- Takes a diesel's exhaust from the silencer, through a wall, and up into the open.
- Datum: centre of the inlet end. x points back into the silencer, z up.
- Inlet: butts against a stub of 101.6 mm outside diameter. A band clamp 64 mm wide covers the joint evenly.
- Wall: at x = -90, with a 120 mm hole on the pipe's axis.
- Outlet: points up, centred at x = -375, and ends at z = 358.
- Grille: at z = 315 to 317, with a 120 mm hole round the outlet.
- Rain cap: clamps round 101.6 mm, from 3 to 28 mm below the outlet.
- Support: a steel plate is welded to the upright's side between z = 210 and 290, and needs straight pipe.
- Gas at up to 500 °C; rain outside.
- 500 a year.

Stub and rain cap both fit 101.6 mm, so I use steel tube of that size and bend it once through 90°. A smooth bend costs less back pressure than a mitred corner, and has no seam for hot gas to open.

The radius is 200 mm, about twice the diameter. The upright is therefore straight from z = 200, 10 mm below the welded support; a radius over 210 mm would put the support on the curve. The level leg keeps 175 mm straight, which covers the clamp and the passage through the wall.

Both 120 mm holes leave 9 mm all round for heat growth and fitting. The outlet stands 41 mm above the grille, room for the cap's clamp.

The wall is 3.6 mm and thins to about 2.9 mm outside the bend, which leaves metal for rust and for the support's weld. Heat-resistant paint covers the outside.

The part in CadQuery (millimetres):

```python
"""Tail pipe."""

import cadquery as cq

SILENCER_Z = 2300
EXHAUST_D = 101.6
EXHAUST_WALL = 3.6
TAIL_OFFSET = 80
TAIL_X = -285
TAIL_TOP = 2578
TAIL_R = 200
TAIL_START = 90
TAIL_Z = SILENCER_Z - TAIL_OFFSET

TAIL_WAY = (
    cq.Workplane("XZ")
    .moveTo(0, 0)
    .lineTo(TAIL_X - TAIL_START + TAIL_R, 0)
    .tangentArcPoint((TAIL_X - TAIL_START, TAIL_R), relative=False)
    .lineTo(TAIL_X - TAIL_START, TAIL_TOP - TAIL_Z)
)

result = (
    cq.Workplane("ZY")
    .circle(EXHAUST_D / 2)
    .circle(EXHAUST_D / 2 - EXHAUST_WALL)
    .sweep(TAIL_WAY)
)
```
